Background: a lifting arm has an upper and a lower link, each swinging on a horizontal pin at both ends. This part joins the two bearing bosses of one link.

Requirements:
- Pin centres: 1,400 mm apart and parallel.
- Bosses: 120 mm in outside diameter, steel, to be joined permanently. One is 334 mm long, the other 194 mm, both centred on the link.
- The shorter boss turns between plates 200 mm apart.
- Loads: 9.6 kN downward at the far pin, 55 kN along the link, and a twist of up to 11 kN m shared between the two links.
- The links lie 300 mm apart, one above the other, and swing 28 degrees each way; a 20 mm hose bundle runs between them.
- Indoors, painted.
- 60 a year.

Twist decides the section. An open beam would wind up under a sideways load, so I take rectangular hollow section, 180 wide, 120 high and 8 mm thick, in S355. If one link had to carry all 11 kN m, its wall would see 36 MPa in shear. Bending at the boss is 9.6 kN × 1.34 m on 167 cm³, or 77 MPa, and the pull along the link adds 13.

The 180 mm width stays inside the shorter boss, which leaves its ends free to turn between the plates. The 120 mm height matches the bosses' diameter.

The tube is sawn from stock. Each end is notched to the boss's 120 mm circle, so the weld follows the boss all round the section instead of bridging a gap. The notches run out at the inside of the top and bottom walls, and the cut tube is 1,340 mm long. A 6 mm vent lets hot air out while the ends are welded shut.

The part in CadQuery (millimetres):

```python
"""Link tube."""

import math
import cadquery as cq

LINK_L = 1400
BOX_W, BOX_H, BOX_WALL, BOX_R = 180, 120, 8, 16  # hollow section to EN 10219
BOSS_D = 120
LINK_SETBACK = math.sqrt((BOSS_D / 2) ** 2 - (BOX_H / 2 - BOX_WALL) ** 2)


def rounded_bar(w, h, r):
    return cq.Workplane("XY").box(LINK_L - 2 * LINK_SETBACK, w, h).edges("|X").fillet(r)


def hollow_section(w, h, wall, r):
    return rounded_bar(w, h, r).cut(rounded_bar(w - 2 * wall, h - 2 * wall, r - wall))


bosses = (
    cq.Workplane("XZ")
    .pushPoints([(-LINK_L / 2, 0), (LINK_L / 2, 0)])
    .circle(BOSS_D / 2)
    .extrude(BOX_W, both=True)
)
vent = (
    cq.Workplane("XY", origin=(LINK_L / 2 - 100, 0, BOX_H / 2))
    .circle(6 / 2)
    .extrude(-2 * BOX_WALL)
)

result = hollow_section(BOX_W, BOX_H, BOX_WALL, BOX_R).cut(bosses).cut(vent)
```
